Task: retain the outer rings of a preloaded pair of thrust bearings in a positioner leg. Six a year.

Take z 0 at the bearing's outer face, with z pointing out of the housing. The bearing is 62 mm across, and its outer ring may be pressed on outside 52 mm diameter. The housing is threaded M68 × 1.5 from z 1 to z 12; below z 1 there is a relief of 68.6 mm. Nothing may stand above z 12. A screw collar of 40 mm turns through the middle at up to 30 rpm.

In one direction the leg's full 27 kN comes onto this piece. It must clamp squarely, or the preload becomes uneven. It is tightened from the open end, with no access from the side, and runs in grease inside a sealed leg.

A threaded ring fits the room and gives an even clamp. Squareness is what matters, so thread, bore and clamping face are turned in one chucking. C45 is strong enough, and the grease protects it.

The bore is 52 mm, which presses only on the outer ring and leaves 6 mm round the turning collar. The bore's 0.5 mm chamfer and the bearing's corner of about 1 mm leave contact from 53 to 60 mm. That is about 620 mm², so 27 kN gives 43 MPa, which C45 carries easily.

The ring is 11 mm thick and ends 1 mm below the limit. Its first 1.5 mm is plain, 65 mm across, and lies mostly in the housing's relief, so the thread cannot bind before the face seats. The other 9.5 mm carries the M68 × 1.5 thread.

With access only from the end, it is turned by a face spanner. Four 4.2 mm holes, 5 mm deep on a 59 mm circle, take 4 mm pins and stay clear of both bore and thread. The leg's load reverses, so thread lock on clean, dry threads keeps the ring from backing off; the grease goes in afterwards.

The part in build123d (millimetres):

```python
"""Ring nut."""

import math
from functools import cache
from typing import NamedTuple
from build123d import *

FINE = 1.5  # pitch of the ring's thread
EDGE = 0.5  # lead-in chamfer
DRILL_POINT = 118


class Land(NamedTuple):
    """One diameter of a turned piece, from start to end along its axis."""
    d: float
    start: float
    end: float
    pitch: float = 0  # a thread
    groove: bool = False  # a thread's relief
    raw: bool = False  # left as drilled or drawn, without lead-ins


class Holes(NamedTuple):
    """Like holes that enter one face, whose normal points out of the metal."""
    face: Plane
    spots: list
    d: float
    depth: float
    through: bool = True
    pitch: float = 0  # tapped
    reamed: bool = False
    counterbore: tuple = ()  # diameter, depth

    @property
    def core(self):
        return round(self.d - (self.pitch or (0.2 if self.d <= 13 else 0.5) * self.reamed) + 0.03, 1)

    @property
    def core_depth(self):
        return self.depth + (0 if self.through else 2 * self.pitch + self.reamed)


def top(z):
    return Plane((0, 0, z), x_dir=(1, 0, 0), z_dir=(0, 0, 1))


def polar(r, angle):
    return r * math.cos(math.radians(angle)), r * math.sin(math.radians(angle))


def circle_of(count, d, start=0):
    return [polar(d / 2, start + 360 * k / count) for k in range(count)]


THRUST_SHOULDER_D = 52
RING_NUT_D = 68
RING_NUT_H = 11
RING_NUT = [Land(65, 0, 1.5), Land(RING_NUT_D, 1.5, RING_NUT_H, FINE)]
RING_NUT_BORE = [Land(THRUST_SHOULDER_D, 0, RING_NUT_H)]
RING_NUT_HOLES = Holes(top(RING_NUT_H), circle_of(4, 59), 4.2, 5, through=False)  # for a face spanner with 4 mm pins


def contour(lands, inside=False):
    """(radius, z) corners along the lands, with a lead-in on each outer edge but those of a relief."""
    sign, points = -1 if inside else 1, []
    for k, land in enumerate(lands):
        r = land.d / 2
        for z, way, other in ((land.start, 1, lands[k - 1] if k else None), (land.end, -1, lands[k + 1] if k + 1 < len(lands) else None)):
            step = sign * (r - other.d / 2) if other else math.inf
            edge = 0 if step < 0.3 or land.raw or other and other.groove else step if step < 0.65 else min(0.8 * land.pitch or EDGE, 0.6 * step)
            points += [(r - sign * edge, z), (r, z + way * edge)][::way] if edge else [(r, z)]
    return points


def spin(points):
    """Revolves a half section of (radius, z) corners about Z."""
    with BuildSketch(Plane.XZ) as section:
        Polygon(*points, align=None)
    revolve(section.sketch, Axis.Z)


def turn(lands, bore=()):
    """A turned body; a bore that starts above its lower end is blind."""
    inner = contour(bore, inside=True) if bore else [(0, lands[-1].end)]
    if not bore or bore[0].start > lands[0].start:
        inner = [(0, lands[0].start)] + ([(0, bore[0].start), (bore[0].d / 2, bore[0].start)] + inner[2:] if bore else inner)
    spin(contour(lands) + inner[::-1])


def drill(*patterns):
    for holes in patterns:
        r, core = holes.d / 2, holes.core / 2
        lip, start = (holes.counterbore[0] / 2, -holes.counterbore[1]) if holes.counterbore else (r, 0)
        corners = [(0, 0), (lip, 0), (lip, start), (r, start), (r, -holes.depth)]
        point = core / math.tan(math.radians(DRILL_POINT / 2))
        corners += [(0, -holes.depth)] if holes.through else [(core, -holes.depth), (core, -holes.core_depth), (0, -holes.core_depth - point)]
        with BuildPart() as hole:
            spin(list(dict.fromkeys(corners)))
        with Locations(*[holes.face * Pos(*spot) for spot in holes.spots]):
            add(hole.part, mode=Mode.SUBTRACT)


@cache
def make_ring_nut():
    with BuildPart() as nut:
        turn(RING_NUT, RING_NUT_BORE)
        drill(RING_NUT_HOLES)
    return nut.part


result = make_ring_nut()
```
